The lowest cover at the back of an oven closes round three pipe connections. It goes on last, over finished pipework, and comes off for service. Datum: the body's middle at its lower edge, X to the right as seen from the front, Z up.

- Side panels: inner faces at X ±568.5, rear edges 1.5 mm behind the posts' rear faces
- Next cover above: starts at Z 165.5
- Posts: M5 threads at X ±549.4, Z 65 and 140, up to 0.8 mm out of place
- Vacuum outlet: 40 mm flange at X -150, Z 110
- Drain: 19 mm hexagon at X -150, Z 63.4
- Nitrogen inlet: 19 mm hexagon at X -460, Z 95

The pipes are held elsewhere and must not touch the cover. Room air, no load. 150 a year.

Since nothing bears on it, this can be a flat blank of 1.21 mm DC01, laser cut and powder coated. That thickness stays inside the 1.5 mm between the posts and the side panels' rear edges, so no edge stands proud.

It is 1,135 x 165 mm, which leaves about 1 mm to each side panel and 0.5 mm to the cover above.

The holes must pass over what is already on the pipes, not just the pipes. The outlet gets 44 mm, 2 mm all round its flange. A 19 mm hexagon measures 21.9 mm over its corners, so drain and inlet get 26 mm, again 2 mm clear. The steel left between the outlet's and the drain's holes is 11.6 mm wide.

Four 6.6 mm holes let the M5 screws find their threads. Their seats stay free of paint for the earth contact.

CAD program (FreeCAD, mm):

```python
"""Service plate."""

import FreeCAD as App
import Part
from FreeCAD import Vector

LIGHT = 1.21
SKIN = 1.52
WALL = 3.04
TUBE = 38.1
LOOSE = {5: 6.6, 6: 8}  # where a panel's screws go into the welded frame, whose holes are drilled after welding
HALF = 570
BASE_Z = 120
TOP_Z = 1830
COVER_X = 567.5
SERVICE_H = 165
SERVICE_SCREW_Z = (65, 140)
SERVICE_HOLES = (44, 26, 26)
SILL_T = 9.525
FRAME_X = HALF - SKIN
FRAME_TOP = TOP_Z - SKIN
FRAME_Z = BASE_Z + SILL_T
POST_X = FRAME_X - TUBE / 2
HEADER_Z = (FRAME_Z + TUBE + WALL, FRAME_TOP - TUBE - 20)
VACUUM_X = -150
GAS_X = -460
SERVICE_Z = 215
OUTLET_Z = 230
SUMP_H = 25.4
DRAIN_Z = HEADER_Z[0] + SUMP_H / 2
Y = Vector(0, 1, 0)


def grid(us, vs):
    return [(u, v) for u in us for v in vs]


def both(size):
    return (-size, size)


def drill(d, places):
    return [Part.makeCylinder(d / 2, LIGHT, Vector(x, 0, z), Y) for x, z in places]


plate = Part.makeBox(2 * COVER_X, LIGHT, SERVICE_H, Vector(-COVER_X, 0, 0))
holes = drill(LOOSE[5], grid(both(POST_X), SERVICE_SCREW_Z))
for d, (x, z) in zip(SERVICE_HOLES, ((VACUUM_X, OUTLET_Z), (VACUUM_X, DRAIN_Z), (GAS_X, SERVICE_Z))):
    holes += drill(d, [(x, z - BASE_Z)])

result = plate.cut(holes)
Part.show(result)
```
